- Keeps a robot's battery pack from rattling in its well.
- The pack weighs 200 g. It is 70 mm long, 37 mm wide and 37 mm high, with 9 mm radii along its long edges.
- It enters from below, and a screwed cover holds it up.
- With the cover closed, 1.4 mm is left between the pack's top and the well's flat roof, which is about 38 x 72 mm.
- The pad must stay in the well when the pack is changed.
- Shocks come from door sills and from being set down; the pack gets warm while it charges.
- Make 200,000 a year.

A gap of 1.4 mm has to be filled with something that keeps pushing. Foam 2 mm thick is squeezed by 0.6 mm, or 30%, which holds the pack on its cover and leaves room for the tolerances of pack and well.

The pack's rounded edges leave a flat only 37 - 18 = 19 mm wide on top. The pad is 18 mm wide, so that all of it bears. At 50 mm long it supports most of the 70 mm pack and leaves its ends free.

It is a plain rectangle with 2 mm corners, die cut from microcellular polyurethane sheet, which keeps its spring when it stays squeezed against a warm pack. Closed-cell polyethylene or EVA would take a lasting set there, and there is only 0.6 mm of squeeze to lose. It is glued to the roof of the well, so that it stays there when the pack comes out.

CAD program (CadQuery, mm):

```python
"""Battery pad."""

import cadquery as cq

thickness = 2

result = (
    cq.Workplane("XY")
    .rect(18, 50)
    .extrude(thickness)
    .edges("|Z")
    .fillet(2)
)
```
